- Outer skin of a restaurant robot's round base. It meets chair legs, shoes and mop water, but carries none of the figure's weight.
- Datum: base centre on the floor, +y rearward, mm. The robot must pass a 750 gap.
- Inside: a plate reaching radius 288 at z 170; a floor plate of radius 300 at z 31 to 34; four wheels reaching radius 302 at z 70; two front rollers, at x ±53, reaching radius 305.5 at z 43. The cover is lowered over them all.
- Held at four lugs, radius 290, 75° and 160° either side of front, each with an M4 thread facing out at z 52.
- Legs enter from above, with 80 x 80 flanges, at (±188,45).
- Battery bay at (0,200), open upward: 181 x 124 with its lid's screw bosses.
- Round lamp lid at the centre, spigot Ø222.4, two M4 screws at (±76,109); the electronics pass here.
- Sensors facing out level at z 120: M24 at the front, M22 at ±39°. M22 switch at 180°, M22 socket at 170°, towards +x.
- 60 a year.

A hollow bun 641 mm across, wanted 60 times a year and kicked daily, suits rotational moulding in PA6: one seamless skin, tough, from a simple two-part mould. The wall is 3 mm.

The widest circle lies at z 120, where the mould can part, and the belly tucks in below it to about 310 mm radius at the rim. Inside the wall that leaves 307 mm, which passes the front rollers by only 1.5 mm; lowered 2 mm forward of its place, the cover clears rollers and wheels alike by about 3.5 mm. The ports sit on that circle, so their barrels point out level. The rim is 30 mm off the floor.

The deck is flat to a radius of 125 mm, which gives the lamp lid a level seat round its 224 mm opening. The leg openings are 86 mm square and pass the 80 mm flanges. The hatch opening is 188 x 130, round the battery bay.

A moulding shrinks unevenly, so all openings are routed and the holes drilled afterwards, from the deck as datum. Port holes are 0.5 mm over their threads.

CAD program (build123d, mm):

```python
"""Base cover."""

import functools
import math
from build123d import *

FOOT_Y = 45  # the feet stand behind the base's centre
CLEAR = {3: 3.4, 4: 4.5, 5: 5.5, 6: 6.6, 8: 9}  # clearance holes, ISO 273 medium
RIM_Z = 30
DECK_Z = 258
DECK_R = 125
CROWN_R = 400
CROWN_ANGLE = 14
SHOULDER_R = 130
BELLY_R = 400
WIDEST_R = DECK_R + (CROWN_R - SHOULDER_R) * math.sin(math.radians(CROWN_ANGLE)) + SHOULDER_R
WIDEST_Z = DECK_Z - CROWN_R + (CROWN_R - SHOULDER_R) * math.cos(math.radians(CROWN_ANGLE))
COVER_WALL = 3
LAMP_HOLE = 224  # the electrics go in and come out through it
FOOT_HOLE = 86
OPENING_R = 10  # corners of the routed openings
PORT_Z = 120
PORT_ANGLE = 39
INFRARED = (26, 22)  # bezel and thread
DETERRENT = (31, 24)
SWITCH = (28, 22)  # main switch
SWITCH_ANGLE = 180
INLET, INLET_ANGLE = (28, 22), 170  # charging socket
LUG_ANGLES = (75, 160, -160, -75)
LUG_SCREW_Z = 52  # a screw through the cover's wall draws each lug's curved back against it
LAMP_EARS = [(76, 109), (-76, 109)]
HATCH_HOLE = (188, 130)  # over the battery
TOP_Z = 160
BATTERY_Y = 200
LEG_X = 188  # at the foot flange
RIVET_NUT_HOLE = 6


@functools.cache
def base_form(inset=0, low=RIM_Z):
    """The cover's outside down to low; with an inset, a surface that far inside it."""
    with BuildPart() as solid:
        with BuildSketch(Plane.XZ):
            with BuildLine():
                crown = JernArc((DECK_R, DECK_Z - inset), (1, 0), CROWN_R - inset, -CROWN_ANGLE)
                shoulder = JernArc(crown @ 1, crown % 1, SHOULDER_R - inset, CROWN_ANGLE - 90)
                belly = JernArc(shoulder @ 1, shoulder % 1, BELLY_R - inset, -math.degrees(math.asin((WIDEST_Z - low) / (BELLY_R - inset))))
                Polyline(belly @ 1, (0, low), (0, DECK_Z - inset), crown @ 0)
            make_face()
        revolve(axis=Axis.Z)
    return solid.part


def port(angle, z=PORT_Z):
    """On the belly, so many degrees from the front; z points out."""
    tilt = math.degrees(math.asin((WIDEST_Z - z) / BELLY_R))
    return Rot(0, 0, angle) * Location((0, BELLY_R - WIDEST_R, WIDEST_Z), (90 + tilt, 0, 0)) * Pos(0, 0, BELLY_R)


def lug_screws(*angles):
    return [port(angle, LUG_SCREW_Z) for angle in angles]


PORTS = [(PORT_ANGLE, INFRARED[1]), (-PORT_ANGLE, INFRARED[1]), (0, DETERRENT[1]), (SWITCH_ANGLE, SWITCH[1]), (INLET_ANGLE, INLET[1])]
PORT_PLAY = 0.5

with BuildPart() as cover:
    add(base_form())
    add(base_form(COVER_WALL, 0), mode=Mode.SUBTRACT)
    with BuildSketch(Plane.XY.offset(DECK_Z)):
        Circle(LAMP_HOLE / 2)
        with Locations(*LAMP_EARS):
            Circle(RIVET_NUT_HOLE / 2)
        with Locations((LEG_X, FOOT_Y), (-LEG_X, FOOT_Y)):
            RectangleRounded(FOOT_HOLE, FOOT_HOLE, OPENING_R)
        with Locations((0, BATTERY_Y)):
            RectangleRounded(*HATCH_HOLE, OPENING_R)
    extrude(amount=TOP_Z - DECK_Z, mode=Mode.SUBTRACT)
    for angle, thread in PORTS:
        with Locations(port(angle)):
            Cylinder((thread + PORT_PLAY) / 2, 4 * COVER_WALL, mode=Mode.SUBTRACT)
    with Locations(*lug_screws(*LUG_ANGLES)):
        Cylinder(CLEAR[4] / 2, 4 * COVER_WALL, mode=Mode.SUBTRACT)

result = cover.part
```
